When a spraying drone is folded, each arm must rest in a holder on the side of the body and be pushed in and pulled out by hand. Design the holder.

Datum: the beam's outer face at its mid-height; x outward, y up, z along the beam.

- The beam's face is flat. The holder may bear on it from y = 0 to 40. Two M5 bolts come through at y = 20, z = ±24.
- The arm is a 50 mm tube that crosses at x = 124.5, y = 97.3 and climbs 14° along the beam. It comes in from outside and a little above, along a line that rises 14° outward.
- A rubber lining, 66 mm outside and 26 mm long, sits between tube and holder, its bore flared at both ends for the tube's slope. It is glued in, all but its two lips. These lie within 75° of the entry line, thin to 64 mm outside toward their tips, and must be free to bend aside.
- Hand loads at the tube: 175 N going in, 135 N coming out.
- A second arm crosses below: the same layout, turned half round about the x axis. One design should serve both.
- Sun, spray and washing. 1,200 a year.

At 1,200 a year a bracket of this shape suits injection moulding. I use 30 % glass-filled nylon, which is stiff enough to reach 125 mm out from the beam.

A solid block 26 mm thick would sink and cool slowly. I core it from both faces down to a 2.2 mm middle web, with a 2.2 mm rim and a lattice of ribs about 1.5 mm thick at 14 mm pitch. The cells have rounded corners and floors, and half a degree of draft a side.

The seat is 66 mm across for the lining. Its mouth is 60 mm wide and faces the entry line. The seat's edges stand 65° from that line, so they still back each lip for 10° from its root; there the thinned lip has up to 1 mm of room, and beyond them it bends into the open mouth.

Pulling out loads the foot hardest. The 135 N act 63 mm from the foot's lower edge, and the bolts sit 19 mm from that edge: 135 x 63 / 19 = about 450 N, shared by two M5. The foot is 68 mm wide and 4.3 mm thick at its middle. The draft on both its faces thins it to 3.9 mm at the bolts and leaves its back 0.2 mm off the beam there, which the bolts draw shut. It stays within the upper half of the beam, so the same piece turned over holds the lower arm.

CAD program (CadQuery, mm):

```python
"""Arm clip. x outward from the beam, y up, z across; the lower clips are the same piece turned over."""

import math
import cadquery as cq

ARM_Z = 648  # arm axes over the ground
CORNERS = {"front left": (1, -1), "rear left": (1, 1), "rear right": (-1, 1), "front right": (-1, -1)}
CLEAR = {3: 3.4, 4: 4.5, 5: 5.5, 6: 6.6, 8: 8.5}
DRAFT = 1
FRAME_H = 80
BEAM_X = 250
BEAM_W = 50
BEAM_OUT = BEAM_X + BEAM_W / 2
ROLL = 19  # the hinge pins lean, so front arms fold up and rear arms down
FOLD = 133
PIN_R = 522
PIN_OFF = 17
CLIP_W, CLIP_WALL, CLIP_RIB, CLIP_MESH, CLIP_FOOT, CLIP_FOOT_T = 26, 2.2, 1.5, 14, 68, 4
CLIP_LATTICE, CLIP_LEAN, CLIP_MOUTH = 41, 14, 60  # the mouth faces the way from which the arm swings in
CLIP_CELL_R, CLIP_FLOOR_R, CLIP_FOOT_R = 1.2, 0.9, 2  # rounds in the cells' corners, at their floors and at the foot
CLIP_BOLT_Y, CLIP_BOLT_Z = 24, 20
CLIP_OUTLINE = [(0, 1), (22, 1), (92, 38), (126, 40), (152, 56), (152, 80), (139, 141), (130, 146), (110, 144), (84, 134), (50, 100), (13, 39), (0, 39)]
CLIP_CROOKS = (CLIP_OUTLINE[2], CLIP_OUTLINE[-2])  # its two hollow corners
PAD_D = 66
Z = cq.Vector(0, 0, 1)


def sin(degrees):
    return math.sin(math.radians(degrees))


def cos(degrees):
    return math.cos(math.radians(degrees))


def arm_plane(corner, station):
    """z along the arm, x toward the inside of its fold, y along the hinge pin."""
    sx, sy = CORNERS[corner]
    along = cq.Vector(sx, sy, 0).normalized()
    inside = cq.Vector(sx, -sy, 0).normalized() * cos(ROLL) - Z * (sy * sin(ROLL))
    return cq.Plane(along * station + Z * ARM_Z, inside, along)


def clip_centre():
    """Where the folded upper arm crosses the clip's middle: out from the beam's face, and up from its mid-height. Worked out in the craft's axes, in which y runs along the beam and z up."""
    plane = arm_plane("front left", PIN_R)
    way = plane.zDir * cos(FOLD) + plane.xDir * sin(FOLD)
    hinge = plane.origin + plane.xDir * PIN_OFF
    start = hinge - (plane.xDir * cos(FOLD) - plane.zDir * sin(FOLD)) * PIN_OFF
    point = start - way * (start.y / way.y)
    return round(point.x - BEAM_OUT, 1), round(point.z - ARM_Z, 1)


CLIP_AT = clip_centre()


def at_clip(angle, x=0):
    """A place x out from the clip's centre, along a line turned by angle."""
    return cq.Location((*CLIP_AT, 0), (0, 0, angle)) * cq.Location((x, 0, 0))


def outline(points, inset=0):
    """A closed polygon, moved in by inset."""
    corners, moved = [cq.Vector(*p) for p in points], []
    for k, here in enumerate(corners):
        into = (here - corners[k - 1]).normalized()
        onward = (corners[(k + 1) % len(corners)] - here).normalized()
        p = here + Z.cross(into + onward) * (inset / (1 + into.dot(onward)))
        moved.append((p.x, p.y))
    return cq.Sketch().polygon(moved + moved[:1])


def clip_cells():
    """The lattice's openings; each is drawn one corner radius small, and grown round."""
    rim = CLIP_WALL + CLIP_CELL_R
    lattice = (
        outline([(CLIP_FOOT_T + 0.5 - CLIP_WALL if x == 0 else x, y) for x, y in CLIP_OUTLINE], inset=rim)
        .push([at_clip(CLIP_LEAN)])
        .circle(PAD_D / 2 + rim, mode="s")
        .reset()
        .push([at_clip(CLIP_LEAN, PAD_D / 2)])
        .rect(PAD_D, CLIP_MOUTH + 2 * rim, mode="s")
        .reset()
    )
    for lean in (0, 90):
        lattice = (
            lattice.push([at_clip(CLIP_LATTICE + lean, k * CLIP_MESH) for k in range(-11, 12)])
            .rect(CLIP_RIB + 2 * CLIP_CELL_R, 23 * CLIP_MESH, mode="s")
            .reset()
        )
    return [cell.outerWire().offset2D(CLIP_CELL_R)[0] for cell in lattice._faces.Faces()]


mouth = CLIP_W / 2 + CLIP_FOOT_R
side = (
    outline(CLIP_OUTLINE)
    .vertices(cq.selectors.NearestToPointSelector((*CLIP_CROOKS[0], 0)) + cq.selectors.NearestToPointSelector((*CLIP_CROOKS[1], 0)))
    .fillet(2 * CLIP_FOOT_R)
    .reset()
    .push([at_clip(CLIP_LEAN)])
    .circle(PAD_D / 2, mode="s")
    .reset()
    .push([at_clip(CLIP_LEAN, PAD_D / 2)])
    .rect(PAD_D, CLIP_MOUTH, mode="s")
    .reset()
)

# the cells of one half, narrowing from the mouth to the floor
depth = mouth - CLIP_WALL / 2
cores = []
for cell in clip_cells():
    floor = cell.offset2D(-depth * math.tan(math.radians(DRAFT / 2)), "intersection")[0]
    cores.append(cq.Solid.makeLoft([cell.moved(cq.Location((0, 0, mouth))), floor.moved(cq.Location((0, 0, mouth - depth)))]))
coring = cq.Workplane(obj=cq.Compound.makeCompound(cores)).faces("<Z").edges().fillet(CLIP_FLOOR_R)

foot = (
    cq.Workplane("XY")
    .moveTo(0, 1)
    .rect(CLIP_FOOT_T + 0.3, FRAME_H / 2 - 2, centered=False)
    .extrude(CLIP_FOOT / 2, taper=DRAFT / 2)
)
bolt = (
    cq.Workplane("YZ", origin=(-1, 0, 0))
    .center(CLIP_BOLT_Z, CLIP_BOLT_Y)
    .circle(CLEAR[5] / 2)
    .extrude(2 * CLIP_FOOT_T)
)

# one half, then its mirror image
clip = (
    cq.Workplane("XY")
    .placeSketch(side)
    .extrude(CLIP_W / 2, taper=DRAFT / 2)
    .union(foot)
    .edges(cq.selectors.NearestToPointSelector((CLIP_FOOT_T, CLIP_BOLT_Z, CLIP_W / 2)))
    .fillet(CLIP_FOOT_R)
    .cut(coring)
    .cut(bolt)
    .mirror("XY", union=True)
)

result = clip
```
